This door shuts the switchgear leg of a woodworking machine against dust. Positions are from the middle of its outer face, which is flush with the leg.
- Opening: 510 x 572 mm in 2.5 mm sheet.
- It turns 105 degrees on two upright pivots with 8 mm shoulders, 241 mm toward the rear and 10 mm behind the face, one at each end.
- Foam 10 mm wide, 6 mm thick and 1,460 mm long is glued 26 mm behind the face. Its outer edge lies 248.5 mm forward and 279.5 mm up and down. It pushes back with 5 kPa at half thickness.
- The hinged side has its own foam, 20 mm wide, which is glued behind the leg's sheet and reaches 25 mm inward from it. It starts 248 mm toward the rear, so the door's rear edge presses 5 mm into it.
- Separate angles form the foam's land at top and bottom.
- A flush latch with a 23.8 x 79.8 mm body snaps in 198 mm forward and 2 mm down.
- A switch plunger meets the inside of the skin 229 mm forward and 250 mm up.
- 300 a year.

A flat sheet held by one latch would bow away from its seal. The foam can push with up to 0.005 × 14,600 mm² = 73 N. I fold the door into a tray of 1.5 mm S235, laser cut, welded at the corners and powder coated.

It measures 506 x 568 mm, for a 2 mm gap all round. The edges are 22 mm deep, which squeezes the 6 mm foam to 4 mm. The upright edges are folded a second time into 15 mm lands. The foam ends 14.5 mm from the door's edge, so the land covers it and still leaves the switch plunger free. Top and bottom are folded once, as the separate angles make the land there.

The 8.3 mm pivot holes lie 12 mm from the rear edge. As the door opens, that edge turns inward behind the leg's sheet, and no hinge shows outside. The latch opening is 24 x 80 mm.

The model, in FreeCAD:

```python
"""Door. A tray with welded corners, whose upright edges are folded twice into lands, the front one for the seal; the origin is the middle of its outer face."""

import math

import FreeCAD as App
import Part
from FreeCAD import Vector

DOOR_Y, DOOR_W, DOOR_Z, DOOR_H = 90, 506, 82, 568
DOOR_T, DOOR_FOLD, DOOR_LAND, DOOR_RELIEF = 1.5, 22, 15, 0.4  # folded edges
PIVOT_IN = 10
PIVOT_BACK = 12
PIVOT_HOLE = 8.3
LATCH_Y = 145
LATCH_Z = 364
LATCH_CUT_W = 24
LATCH_CUT_H = 80
LATCH_CUT_R = 2
X, Y, Z = Vector(1, 0, 0), Vector(0, 1, 0), Vector(0, 0, 1)


def rounded(points, radii):
    """A face with square corners, each rounded by its own radius; 0 leaves a corner sharp."""
    corners = []
    for i, (p, r) in enumerate(zip(points, radii)):
        a = (points[i - 1] - p).normalize()
        b = (points[(i + 1) % len(points)] - p).normalize()
        corners.append((p + a * r, p + (a + b) * (r * (1 - math.sqrt(0.5))), p + b * r))
    edges = []
    for i, (start, middle, end) in enumerate(corners):
        if radii[i] > 0:
            edges.append(Part.Arc(start, middle, end).toShape())
        edges.append(Part.LineSegment(end, corners[(i + 1) % len(corners)][0]).toShape())
    return Part.Face(Part.Wire(edges))


def pad(w, h, r, centre, length):
    """A rounded rectangle in the YZ plane, extruded along x."""
    y, z = centre
    points = [Vector(0, y + i * w / 2, z + j * h / 2) for i, j in ((-1, -1), (1, -1), (1, 1), (-1, 1))]
    return rounded(points, [r] * 4).extrude(X * length)


def fold(near, t, way, length):
    """Bent sheet: near runs along the outer face, the metal lies on its left seen against way, and the inside radius is t."""
    ways = [(b - a).normalize() for a, b in zip(near, near[1:])]
    pairs = list(zip(ways[:1] + ways, ways + ways[-1:]))
    far = [p + way.cross(a + b) * (t / (1 + a.dot(b))) for p, (a, b) in zip(near, pairs)]
    bends = len(near) - 2
    radii = [0] + [2 * t] * bends + [0, 0] + [t] * bends + [0]
    return rounded(near + far[::-1], radii).extrude(way * length)


w, h, corner = DOOR_W / 2, DOOR_H / 2, 2 * DOOR_T + DOOR_RELIEF
across = [
    Vector(x, y, corner - h)
    for x, y in (
        (-DOOR_FOLD, DOOR_LAND - w),
        (-DOOR_FOLD, -w),
        (0, -w),
        (0, w),
        (-DOOR_FOLD, w),
        (-DOOR_FOLD, w - DOOR_LAND),
    )
]
upright = [Vector(x, w - corner, z) for x, z in ((-DOOR_FOLD, -h), (0, -h), (0, h), (-DOOR_FOLD, h))]

door = fold(across, DOOR_T, Z, DOOR_H - 2 * corner)
door = door.fuse(fold(upright, DOOR_T, Y * -1, DOOR_W - 2 * corner)).removeSplitter()
door = door.cut(Part.makeCylinder(PIVOT_HOLE / 2, DOOR_H, Vector(-PIVOT_IN, w - PIVOT_BACK, -h), Z))
door = door.cut(pad(LATCH_CUT_W, LATCH_CUT_H, LATCH_CUT_R, (LATCH_Y - DOOR_Y - w, LATCH_Z - DOOR_Z - h), -DOOR_T))

result = door
Part.show(result)
```
